The emptying station of a robot vacuum has a 950 W suction motor that blows its air out through vents in both side walls. One of these pads on each side has to take the edge off the noise.

Datum: station's centre on the floor; x to the side; mm.
- Vents: 24 slots of 3 × 22, within y ±29.5 and z 77 to 151, covered inside by a filter whose face is at x 118.
- To be stuck to an upright rib whose outer face is at x 100, y ±32, from the shelf at z 64.5 up to z 78.5. A fillet of radius 1 runs along the rib's foot.
- The ceiling is at z 182.
- The motor's warm air must still get to the vents freely.
- 120,000 a year.

Sound goes straight out wherever the motor can be seen through the vents, so the pad stands between them as a screen. At 64 × 100 mm it covers the vent field with 2.5 mm to spare at each side and more than 11 above and below. It starts 1 mm above the shelf, clear of the fillet.

The air goes round its edges. With a thickness of 10 mm the pad ends at x 110 and leaves about 8 mm to the filter. Along both sides and the top that is (100 + 100 + 64) × 8 = 2,100 mm², more than the 24 × 66 = 1,584 mm² of the slots, so the pad is not the bottleneck as long as it stands upright.

Open-cell foam absorbs sound where a solid plate would only reflect it. It is 9 mm thick and die cut together with a stiff backing, and the rib holds the pad's lower end upright. The foam is a flame-retardant grade, HF-1 to UL 94, since it stands in the warm air of a mains motor.

Foam alone would not keep the gap: 87 mm of the pad stand free above the rib, and with some 20 l/s from the motor, half to each side, the air passes its edges at 4.7 m/s and pushes it outward with about 13 Pa. 10 mm of soft foam with a modulus of 0.1 N/mm² would then bend by 13 × 10⁻⁶ × 64 × 87⁴ / (8 × 0.1 × 5,333) = 11 mm at the top, lie against the filter and choke the vents. So the backing, on the rib's side, is 1 mm flame-retardant polycarbonate sheet. A window of 44 × 74 mm in the sheet leaves the foam open to the motor's sound. It begins at the rib's top, 13 mm from the pad's lower end, and stops as far from the upper end, so the pad fits either way up and on both sides. It is punched first, through the sheet and its adhesive, so that no glue closes the foam's pores there. The two uprights beside it, each 10 mm wide, alone bend by only 13 × 10⁻⁶ × 64 × 87⁴ / (8 × 2,300 × 1.67) = 1.6 mm at the top. Even if the gap were down to 6.4 mm all round, 264 × 6.4 = 1,690 mm² would still be more than the slots have.

The part in CadQuery (millimetres):

```python
"""Sound pad, drawn lying flat: x runs along the station's y, y along its height, and z from the rib toward the vents.

The origin is the middle of the face on the rib, which is at x 100, y 0, z 115.5 in the station.
"""

import cadquery as cq

PAD_T, BACKING_T = 10, 1  # the whole pad, and the sheet that stiffens it
WINDOW = (44, 74)  # in the backing; central, so that either end can stand on the rib


def plate(w, h, z0, z1, r):
    return (
        cq.Workplane("XY", origin=(0, 0, z0))
        .box(w, h, z1 - z0, centered=(True, True, False))
        .edges("|Z")
        .fillet(r)
    )


def make_sound_pad():
    backing = plate(64, 100, 0, BACKING_T, r=4).cut(plate(*WINDOW, 0, BACKING_T, r=4))  # flame-retardant polycarbonate
    foam = plate(64, 100, BACKING_T, PAD_T, r=4)  # open-cell foam, HF-1 to UL 94
    return backing.union(foam)


result = make_sound_pad()
```
